Fingers and crop must be kept out of a roller chain under a greenhouse robot. Datum: the gearmotor's axis, on the outer face of its mounting plate.

- The driven axle lies 163.6 mm ahead and 22.5 mm lower. Round both sprockets the chain reaches a 34 mm radius; its pins reach 29 mm out from the plate.
- The axle's sprocket hub, 42 mm across, continues outward past the guard.
- The plate ends 75 mm ahead of the gearmotor's axis. From 84 mm ahead, the pad over the axle's bearing reaches 5.5 mm out from the plate's face, 14 to 24 mm above the axis. A spacer 33 mm across runs on the axle from the bearing to the sprocket.
- That pad hangs from the frame on two posts, 54 mm high and 65 mm apart.
- The robot's deck covers the chain from above, 118 mm above the gearmotor's axis.
- The motor slides 5 mm each way to tension the chain. Its four M6 clamp screws, 54 mm ahead and behind at 12 mm below the axis, and 30 mm ahead and behind at 46 mm above, must be reached from outside with the guard on.
- The plate has two M4 clearance holes, 45 mm ahead and behind, 51.5 mm below the axis, with screws from its far side.
- Room: down to 70 mm below the axis; a wheel turns 46.5 mm out.
- It must come off with the axle in place.
- 50 a year.

With the axle staying in, the guard has to leave downward. That makes it a trough, open at the top, folded from 1.5 mm DC01; 50 a year don't justify a press tool.

The floor lies 63.5 mm below the motor's axis, inside the 70 mm limit and about 5 mm clear of the chain. The outer wall stands 33 mm out, which leaves 2.6 mm to the chain's pins. The spring clip of a connecting link adds up to 3.9 mm, so it must face the plate. A 48 mm slot, open upward, lets that wall slide past the 42 mm hub. Folded ends close the trough ahead and behind, up to 7 mm from the plate's face, which clears the bearing's pad.

For tensioning, two slots 8 mm high take a key to the lower clamp screws over their whole travel. The wall stops 41 mm above the axis, so the key passes over its edge to the upper two.

Against the plate, the inner wall is only a 22 mm lip. It carries two M4 clinch nuts, since 1.5 mm is too thin for a thread. The guard is powder coated black.

Ahead of the plate, the lip alone wouldn't keep fingers out. Between the plate's front edge and the axle's bearing, it would leave an opening about 50 mm long and 40 mm high, 12 mm from the chain, which a hand under the robot can reach. So a 1.5 mm sheet is welded to the lip's chain side, from 67 mm ahead of the axis to the front end. Over its first 14 mm it rises to 41 mm above the axis, and from there on, under the bearing's pad, to 10 mm above it. A 39 mm slot, open upward, lets it pass the axle's spacer. The bearing's foot, 2 mm behind the sheet, covers this slot down to 5 mm over the spacer. The sheet leaves 9 mm to the chain's pins, and 5 mm to the spring clip.

The guard alone doesn't keep fingers out from above. The deck lies 77 mm over the outer wall's edge, and over the bearing's pad a gap of 65 by 54 mm stays open between the posts, so the same hand can reach down to the chain. So the frame's designer is asked for a second trough of 1.5 mm sheet, upside down and with closed ends, welded to the plate and the posts, where it stays when the guard comes off. Its top lies 60 mm above the axis. Its outer wall passes 1 mm outside the guard's and laps it by 20 mm; from 130 mm ahead it goes down to the axle's height, with a 48 mm slot, open downward, over the hub. Two slots in it, 8 mm high and 46 mm above the axis, take the key to the upper clamp screws. Its inner wall begins 67 mm ahead and ends 43 mm above the axis, and from 83 mm ahead it goes down to the pad. The guard is drawn to pass inside it. Until the frame has this trough, a hand can still reach the chain from above, and the rail drive mustn't run.

The model, in CadQuery:

```python
"""Chain guard. A trough with closed ends under and outside the chain; it comes off downward.
Ahead of the motor plate, a sheet welded to its lip guards the chain's inner side.
The chain is tensioned with the guard on: a key reaches two screws through its slots and two over its edge."""

import math
import cadquery as cq

ENDS = (-1, 1)  # front, rear
CLINCH_HOLE = {3: 4.2, 4: 5.4}
THIN = 1.5
EDGE_BREAK = 0.3  # on the open cut edges of sheet pieces that are too large to tumble
PIPE_D = 51
TREAD_D = 125
PIPE_LIFT = 6
AXLE_Z = PIPE_D - PIPE_LIFT + TREAD_D / 2  # the driven axle's height above the floor; its wheels run on pipes
CHAIN_PITCH = 12.7
SPAN_LINKS = 13
SPROCKET_HUB = 42
SPACER_D = 33  # on the axle, between bearing and sprocket
REDUCER_Z, CHAIN_TAKE_UP = 130, 10
CHAIN_SPAN, CHAIN_RISE = SPAN_LINKS * CHAIN_PITCH, REDUCER_Z - AXLE_Z
CHAIN_ANGLE = math.degrees(math.asin(CHAIN_RISE / CHAIN_SPAN))
CHAIN_RUN = CHAIN_SPAN * math.cos(math.radians(CHAIN_ANGLE))
SLIDE_SCREWS = [(-54, -12), (54, -12), (-30, 46), (30, 46)]  # between the chain's runs, behind and above it: a key reaches all four
GUARD_FLOOR, GUARD_KEY_SLOT = -CHAIN_RISE - 41, 8
GUARD_SCREWS = [(y, GUARD_FLOOR + 12) for y in (-45, 45)]

reach, floor, lip, hem, ahead, behind = 33, GUARD_FLOOR, GUARD_FLOOR + 22, 41, 44, 68
front = -CHAIN_RUN - ahead


def is_cut_edge(edge):
    """The edges along which the folded sheet's two faces end."""
    beside_bend = edge.Length() > CHAIN_RUN and edge.Center().z < floor + 3 * THIN
    return not beside_bend and not math.isclose(edge.Length(), THIN, abs_tol=0.01)


# The trough, bent with an inside radius of THIN
guard = (
    cq.Workplane("XZ", origin=(0, behind, 0))
    .polyline([
        (0, lip), (0, floor), (reach, floor), (reach, hem),
        (reach - THIN, hem), (reach - THIN, floor + THIN), (THIN, floor + THIN), (THIN, lip),
    ])
    .close()
    .extrude(behind - front)
    .edges("|Y").edges("<<Z[-2]").fillet(THIN)
    .edges("|Y").edges("<Z").fillet(2 * THIN)
)
slots = (
    cq.Workplane("YZ", origin=(reach, 0, 0))
    .pushPoints([(-CHAIN_RUN, 50 - CHAIN_RISE)])
    .slot2D(100 + SPROCKET_HUB + 6, SPROCKET_HUB + 6, 90)
    .pushPoints(SLIDE_SCREWS[:2])
    .slot2D(CHAIN_TAKE_UP + GUARD_KEY_SLOT, GUARD_KEY_SLOT)
    .extrude(-THIN)
)
guard = guard.cut(slots).edges().filter(is_cut_edge).chamfer(EDGE_BREAK)

# The ends, bent inward from the outer wall
root = floor + 4 * THIN
tip, bend_x, diagonal = reach - 26, reach - 2 * THIN, math.sqrt(0.5)
for end, y in zip(ENDS, (front, behind)):
    flange = (
        cq.Workplane("XY", origin=(0, y, root))
        .moveTo(reach - THIN, -end * THIN)  # the sheet runs on at full thickness into the end
        .lineTo(reach, -end * THIN)
        .lineTo(reach, 0)
        .threePointArc((bend_x + 2 * THIN * diagonal, end * 2 * THIN * diagonal), (bend_x, end * 2 * THIN))
        .lineTo(tip + EDGE_BREAK, end * 2 * THIN)
        .lineTo(tip, end * (2 * THIN - EDGE_BREAK))
        .lineTo(tip, end * THIN)
        .lineTo(bend_x, end * THIN)
        .threePointArc((bend_x + THIN * diagonal, end * THIN * diagonal), (reach - THIN, 0))
        .close()
        .extrude(hem - root)
    )
    guard = guard.union(flange)

guard = guard.cut(cq.Workplane("YZ").pushPoints(GUARD_SCREWS).circle(CLINCH_HOLE[4] / 2).extrude(THIN))

# The sheet on the lip's chain side rises behind the bearing's pad, runs on under it and passes the axle's spacer; it is small enough to tumble
sheet = (
    cq.Workplane("YZ", origin=(THIN, 0, 0))
    .polyline([(-67, lip - 10), (-67, hem), (-81, hem), (-81, 10), (front, 10), (front, lip - 10)])
    .close()
    .extrude(THIN)
)
spacer_slot = (
    cq.Workplane("YZ", origin=(THIN, 0, 0))
    .pushPoints([(-CHAIN_RUN, 50 - CHAIN_RISE)])
    .slot2D(100 + SPACER_D + 6, SPACER_D + 6, 90)
    .extrude(THIN)
)
guard = guard.union(sheet.cut(spacer_slot))

result = guard
```
